Between a robot's base and its upper body is an open slot through which a lidar looks all round. The cable harness has to cross this slot, hidden and safe from fingers.

- The harness passes a 64 × 30 mm slot in the deck above. The rubber edging of that slot stands 1 mm below the deck and measures 65.2 × 31.2 mm there.
- Deck: 4 mm steel, underside 36 mm above the base's top. Two 3.4 mm holes lie on the slot's short axis, 21.5 mm to either side of its centre.
- The base's cover has to stay free of this part.
- The lidar's axis is 261 mm ahead of the slot's centre. At most 24 degrees of its view may be lost here.
- Indoor use, no load but knocks from hands; 1,000 a year.

A hollow, drafted cup that hangs from the deck does the job, and ABS moulds it in one shot with its screw bosses. The foot measures 85 × 61 mm with 15 mm corners. Seen from the lidar it hides about 20 degrees, inside the 24 allowed.

Walls and top are 3 mm thick, and the outside narrows upward by 1 degree so that it leaves the mould. The top has a 66 × 32 mm opening, which clears the rubber edging by 0.4 mm a side. Two bosses hang from the top beside it, in line with the deck's holes. Thread-forming screws of 2.9 × 13 mm come down through the deck and bite about 9 mm deep.

The part is 35.5 mm tall, so its foot ends 0.5 mm above the base's cover and touches nothing.

The model, in CadQuery:

```python
"""Cable trunk. It hangs from the deck and covers the harness in the lidar's slot.
z = 0 is the floor, 198 below the base's top; the deck's slot is centred on x = 0, y = 155, and the lidar lies toward -y."""

import cadquery as cq

SIDES = (-1, 1)
PILOT, BOSS_D = 2.3, 6.4  # for 2.9 thread-forming screws
WALL = 3
BASE_TOP = 198
COVER_PLAY = 0.5
TRUNK_W, TRUNK_L, TRUNK_R, TRUNK_Y = 84, 60, 15, 155
HARNESS_W, HARNESS_L, TRUNK_HOLES = 64, 30, [(0, TRUNK_Y + b * 21.5) for b in SIDES]
DECK_Z = 234


def pad(w, h, r):
    return cq.Sketch().rect(w, h).vertices().fillet(r)


def level(z):
    return cq.Workplane("XY", origin=(0, TRUNK_Y, z))


def cones(z, d0, d1, length):
    """Cones at the screw holes, from z down."""
    cone = cq.Solid.makeCone(d0 / 2, d1 / 2, length, cq.Vector(0, 0, 0), cq.Vector(0, 0, -1))
    return (
        cq.Workplane("XY", origin=(0, 0, z))
        .pushPoints(TRUNK_HOLES)
        .eachpoint(lambda loc: cone.moved(loc), True)
    )


def trunk_plan(inset):
    return pad(TRUNK_W - 2 * inset + 1, TRUNK_L - 2 * inset + 1, TRUNK_R - inset)


foot = BASE_TOP + COVER_PLAY
outer = level(foot).placeSketch(trunk_plan(0)).extrude(DECK_Z - foot, taper=1)
room = (
    level(foot - 1)
    .placeSketch(trunk_plan(WALL))
    .extrude(DECK_Z - WALL - foot + 1, taper=1)
    .cut(cones(DECK_Z - 1, BOSS_D + 0.2, BOSS_D - 0.2, 10))
)
harness = level(DECK_Z - WALL - 1).placeSketch(pad(HARNESS_W + 2, HARNESS_L + 2, 11)).extrude(WALL + 2)

result = (
    outer
    .cut(room)
    .cut(harness)
    .cut(cones(DECK_Z + 1, PILOT + 0.15, PILOT - 0.15, 13))
)
```
